This part joins a high purity gas tube to a renewable metal gasket; 100,000 are needed a year. A nut pushes with up to 8 kN on its shoulder, 4.8 mm behind the gasket contact plane; the nut's back bore is 9.1 mm and its thread, which must pass over the shoulder, has a 12.75 mm minor diameter. The annealed stainless or nickel gasket is 11.9 mm outside, 5.6 inside and 0.7 thick, is pressed from the other side by a ring 0.4 mm high on a 7.85 mm circle, and has a retainer that clips over an 11.4 mm cylinder. The far end, at most 21 mm back, is butt welded without filler to stainless tube of 6.35 mm diameter and 0.89 mm wall, with 8 mm straight for the weld head. Inside are 351 bar or vacuum, and dry corrosive gas that no pocket may trap.

The sealing face must indent the gasket and survive to meet the next one. I turn the part from cold-drawn 316L bar, 450 MPa yield, because 8 kN puts 234 MPa on the foot of the bead and annealed bar yields at about 172 MPa. The bead matches the opposite ring: 7.85 mm circle, 0.4 mm proud, 0.8 mm section radius.

A 4.6 mm bore runs straight through and leaves the 6.35 mm stub a 0.875 mm wall, close to the tube's. The stub has 9.4 mm of straight length and a square end. At the other end the bore opens in a 90 degree cone to the bead's foot, so no ledge lies under the gasket's inner edge.

An 8.9 mm neck guides the nut, and a 12.65 mm collar takes its thrust and still passes its thread. The undercut behind the collar keeps most of the corner radius clear of the nut, whose bore edge must be broken. Overall length is 18.3 mm.

The model, in build123d:

```python
"""Gland."""

from math import radians, sqrt, tan
from build123d import *

LENGTH = 18.3  # weld face to the bead's crest
BORE_D = 4.6  # straight through
STUB_D = 6.35
STUB_L = 9.6
NECK_D = 8.9
COLLAR_D = 12.65
HEAD_D = 11.4
SHOULDER_TO_CREST = 4.8
COLLAR_T = 1.8
COLLAR_CHAMFER = 0.2
HEAD_CHAMFER = 0.4
CONE_ANGLE = 60  # from the axis
BLEND_R = 0.3
RELIEF_W = 0.8  # undercut that lets the nut seat flat on the shoulder
RELIEF_ANGLE = 20
BEAD_D = 7.85  # crest circle
BEAD_H = 0.4
BEAD_R = 0.8
MOUTH_ANGLE = 90  # cone from the bead's foot to the bore
NECK_Z = STUB_L + (NECK_D - STUB_D) / 2 / tan(radians(CONE_ANGLE))
SHOULDER_Z = LENGTH - SHOULDER_TO_CREST
HEAD_Z = SHOULDER_Z + COLLAR_T
FACE_Z = LENGTH - BEAD_H
RELIEF_D = NECK_D - 2 * RELIEF_W * tan(radians(RELIEF_ANGLE))
BEAD_W = 2 * sqrt(BEAD_R**2 - (BEAD_R - BEAD_H) ** 2)
MOUTH_D = BEAD_D - BEAD_W


def corners(sketch, *places):
    """The sketch's corner at each (diameter, height) place."""
    return [sketch.vertices().sort_by_distance((d / 2, z))[0] for d, z in places]


with BuildPart() as gland:
    with BuildSketch(Plane.XZ) as outline:
        # Stub, cone, neck, relief, collar and head, from the weld face up
        Polygon(
            (0, 0), (STUB_D / 2, 0), (STUB_D / 2, STUB_L),
            (NECK_D / 2, NECK_Z), (NECK_D / 2, SHOULDER_Z - RELIEF_W), (RELIEF_D / 2, SHOULDER_Z),
            (COLLAR_D / 2, SHOULDER_Z), (COLLAR_D / 2, HEAD_Z),
            (HEAD_D / 2, HEAD_Z), (HEAD_D / 2, FACE_Z), (0, FACE_Z),
            align=None,
        )
        # Sealing bead
        with Locations((BEAD_D / 2, LENGTH - BEAD_R)):
            Circle(BEAD_R)
        fillet(corners(outline, (STUB_D, STUB_L), (NECK_D, NECK_Z), (RELIEF_D, SHOULDER_Z)), BLEND_R)
        fillet(corners(outline, (HEAD_D, HEAD_Z), (BEAD_D + BEAD_W, FACE_Z)), BLEND_R)  # roots of head and bead
        chamfer(corners(outline, (COLLAR_D, SHOULDER_Z), (COLLAR_D, HEAD_Z)), COLLAR_CHAMFER)
        chamfer(corners(outline, (HEAD_D, FACE_Z)), HEAD_CHAMFER)
    revolve(axis=Axis.Z)
    # Gas passage, with its mouth inside the bead
    with Locations((0, 0, FACE_Z)):
        CounterSinkHole(BORE_D / 2, MOUTH_D / 2, counter_sink_angle=MOUTH_ANGLE)

result = gland.part
```
